200 a year of the upright post on which a gem faceting head slides and turns. Heights are from the top face of its foot, z 0.

The foot has a 14.00 mm bore, 17 deep and open below; the post must be fast in it and must not stick out underneath. The head runs on two PTFE-lined bushes of 15.875 mm bore that together span 50 mm. A collar of the same bore is locked below the head by a brass-tipped screw. The collar comes down to z 29 and the top bush up to z 259, and the head lifts off over the top.

A hand presses with 8 N at 189 mm from the post's axis while the arm is at z 180. The post may lean 0.05 degree at most under that. Play in the bushes should be about 0.04 mm. Gritty water drips on it.

The bushes set the diameter; what remains is the fit, the length and the stiffness. I grind 303 stainless bar to 15.835 mm, which leaves 0.04 mm of play and gives the lining a smooth surface that does not rust.

The lean is 8 x 189 x 180 / (193,000 x 3,086) = 0.00046 rad, or 0.026 degree, half of what is allowed.

The post is 262 mm long above the foot, 3 mm more than the top bush needs. Below, a 14.04 mm tenon presses into the foot with 0.04 mm of interference. It is 16 mm long, so it stops 1 mm short of the underside. The step of about 0.9 mm above it seats on the foot and sets the height. Both ends have 0.8 mm chamfers, to start the press fit and to lead the bushes on.

The model, in CadQuery:

```python
"""Mast."""

import cadquery as cq

PLAY = 0.04
TIGHT = 0.04
MAST_BORE, MAST_L, TENON_D = 15.875, 262, 14  # 5/8 inch
MAST_D = MAST_BORE - PLAY
SHOE_H = 17

mast = (
    cq.Workplane("XY")
    .circle(MAST_D / 2)
    .extrude(MAST_L)
    .faces("<Z")
    .workplane()
    .circle((TENON_D + TIGHT) / 2)
    .extrude(SHOE_H - 1)
    .faces("<Z or >Z")
    .edges()
    .chamfer(0.8)
)

result = mast
```
